When an aircraft's body is lifted into its case, the rear end of its battery cage knocks against things. That end is a flat aluminium plate, 1.5 mm thick and 165 mm wide, with screw heads that stand 1.65 mm proud, 76 mm to each side of its centreline. A plastic housing begins 44.5 mm above the plate's lower edge. Pads are wanted below it, centred 63.5 mm to each side of the centreline, to keep plate and screws off what they meet. They live outdoors and must be replaceable: the plate has two M3 clinch nuts for each, 5 and 39 mm above its lower edge. 600 a year.

Each pad is an upright bar with round ends, 43 mm long and 9 mm wide, which fits under the housing with 1 mm to spare and passes beside the screw heads. It stands 8 mm off the plate, well over their 1.65 mm.

I choose acetal: it is tough, slides instead of catching, takes up hardly any water, and doesn't scratch a case. The sheet must be black, filled with carbon black against sunlight, which makes natural acetal chalk and crack. At this volume a mould isn't worth its price for so plain a shape, so the bars are laser-cut from sheet, drilled and counterbored.

Two 3.4 mm holes, 34 mm apart, take M3 screws, so a worn pad comes off with a key. On a plain bar their heads and washers stand about 2 mm proud, so a flat object meets them first, and the pad puts steel against the case that it should spare. The holes therefore have counterbores 6.5 mm across and 3 mm deep. The bar's 9 mm leave a wall of 1.25 mm round them, where 7 mm would leave only 0.25. M3 x 8 button heads, 1.65 mm high and without washers, lie 1.35 mm below the face, on 5 mm of plastic. The other 3 mm of each screw go through the plate and its nut.

CAD program (CadQuery, mm):

```python
"""Bumper, lying on its outer face: y points up the plate and z toward it; the origin lies on the outer face, midway between the holes."""

import cadquery as cq

CLEAR = {2: 2.2, 3: 3.4, 4: 4.5}
BUMPER_PITCH = 34
BUMPER_W = 9
BUMPER_T = 8
COUNTERBORE_D, COUNTERBORE_DEEP = 6.5, 3  # sinks an M3 button head under the outer face
SIDES = (-1, 1)


def make_bumper():
    screws = [(0, s * BUMPER_PITCH / 2) for s in SIDES]
    bumper = (
        cq.Workplane("XY")
        .slot2D(BUMPER_PITCH + BUMPER_W, BUMPER_W, 90)
        .extrude(BUMPER_T)
    )
    holes = cq.Workplane("XY").pushPoints(screws).circle(CLEAR[3] / 2).extrude(BUMPER_T)
    counterbores = (
        cq.Workplane("XY")
        .pushPoints(screws)
        .circle(COUNTERBORE_D / 2)
        .extrude(COUNTERBORE_DEEP)
    )
    return bumper.cut(holes).cut(counterbores)


result = make_bumper()
```
